A furnace's thermocouple, an alumina sheath of Ø6 x 170 mm under a Ø22 terminal head, hangs through a Ø7 hole in the lid, and its tip has to end 150 to 160 mm below the lid's top to read beside the work. The holder carries the probe's 30 g, keeps it upright and lets a technician change it from above without cracking the sheath; the lid has M3 threads 11.5 mm to each side of the hole and runs near 180 °C. We need 400 a year.

Height does the measuring here. The terminal head rests on the holder's top, so a holder of 16 mm puts the tip at 170 − 16 = 154 mm below the lid, inside the window, with nothing to adjust.

The shape is round apart from two flange holes and one cross hole, so it's turned and parted from 303 bar, then drilled in a jig. 303 machines freely and doesn't scale at 180 °C.

The bore is 6.2 mm: close enough to keep the sheath upright in the lid's 7 mm hole, loose enough that the ceramic isn't gripped when the steel cools. An M3 set screw, 11 mm up, only keeps the probe from being pulled out. It should have a soft brass tip or be brass throughout. The Ø14 stem gives it 3.9 mm of thread.

A Ø32 flange, 4 mm thick, takes the two lid screws. Their heads clear the stem by 1.6 mm, and they go in before the probe does.

The model, in OpenSCAD:

```openscad
// Thermocouple holder.

$fn = 96;

function row(pitch, count) = [for (k = [0 : count - 1]) pitch * (k - (count - 1) / 2)];

CLEARANCE_M3 = 3.4;
BREAK = 0.4;
PROBE_D = 6;
HOLDER_BORE = PROBE_D + 0.2;
HOLDER_D = 14;
HOLDER_H = 16;
HOLDER_FLANGE_D = 32;
HOLDER_FLANGE_T = 4;
HOLDER_SET_Z = 11;
HOLDER_SET_D = 3;
HOLDER_XS = row(23, 2);
eps = 0.01;

// A disc standing on z = 0, with its top rim chamfered.
module disc(d, h) {
    rotate_extrude()
        polygon([
            [0, 0],
            [d / 2, 0],
            [d / 2, h - BREAK],
            [d / 2 - BREAK, h],
            [0, h]
        ]);
}

module bore(d, z0, z1) {
    translate([0, 0, z0 - eps])
        cylinder(d = d, h = z1 - z0 + 2 * eps);
}

module holder() {
    difference() {
        union() {
            disc(HOLDER_FLANGE_D, HOLDER_FLANGE_T);
            disc(HOLDER_D, HOLDER_H);
        }
        bore(HOLDER_BORE, 0, HOLDER_H);
        for (x = HOLDER_XS)
            translate([x, 0, 0])
                bore(CLEARANCE_M3, 0, HOLDER_FLANGE_T);
        // Set screw hole, through the front wall only
        translate([0, 0, HOLDER_SET_Z])
            rotate([90, 0, 0])
                cylinder(d = HOLDER_SET_D, h = HOLDER_D);
    }
}

holder();
```
